An electronics tub hangs under a flat plastic floor on a wet-floor cleaning machine. Something must close the joint between them.

Requirements, measured from the tub's front left outer corner:

1. The tub's rim is 250 mm wide and 74 mm deep, with 5 mm outer corners and walls 2.5 mm thick.
2. When the screws are tight, hard stops leave 1.3 mm between rim and floor.
3. Screw bosses 9 mm across pass through the joint's level inside the tub. The nearest to a wall have their centres 65 mm back.
4. The screws are few and go into plastic, so the closing force must stay low.
5. Splashes and detergent come from outside; there is no standing pressure.
6. The tub is opened for repair and closed again.
7. 12,000 a year.

With a fixed gap of 1.3 mm and few screws, the seal has to be soft. I choose closed-cell foam 2 mm thick. It is squeezed by 0.7 mm, about a third, which closes small unevenness in the rim without bowing the floor between screws. Solid rubber squeezed that far would need much more force.

The part is a flat frame, 250 × 74 mm outside, that follows the rim. It is 4 mm wide, so it covers the 2.5 mm wall and leaves 1.5 mm inside for misplacement. It can hardly be wider: its inner rear edge lies 70 mm back, and the nearest boss reaches 69.5 mm.

A steel-rule die cuts it from sheet in one stroke. There are no holes, because every screw lies inside the frame.

The part in CadQuery (millimetres):

```python
"""Base gasket."""

import cadquery as cq

BASE_HALF = 125
BASE_Y = 178
BASE_BACK = 252
BASE_GASKET_W = 4
BASE_GASKET_T = 2


def base_line(inset=0):
    return (
        cq.Sketch()
        .rect(2 * (BASE_HALF - inset), BASE_BACK - BASE_Y - 2 * inset)
        .vertices()
        .fillet(5 - inset)
        .reset()
    )


def make_base_gasket():
    """Closed-cell foam, squeezed by a third when the tub's bosses meet the floor's. The tub's front left outer corner lies at x = -125, y = 178, and its rear toward +y."""
    plane = cq.Workplane("XY", origin=(0, (BASE_Y + BASE_BACK) / 2, 0))
    gasket = plane.placeSketch(base_line()).extrude(BASE_GASKET_T)
    opening = plane.placeSketch(base_line(BASE_GASKET_W)).extrude(BASE_GASKET_T)
    return gasket.cut(opening)


result = make_base_gasket()
```
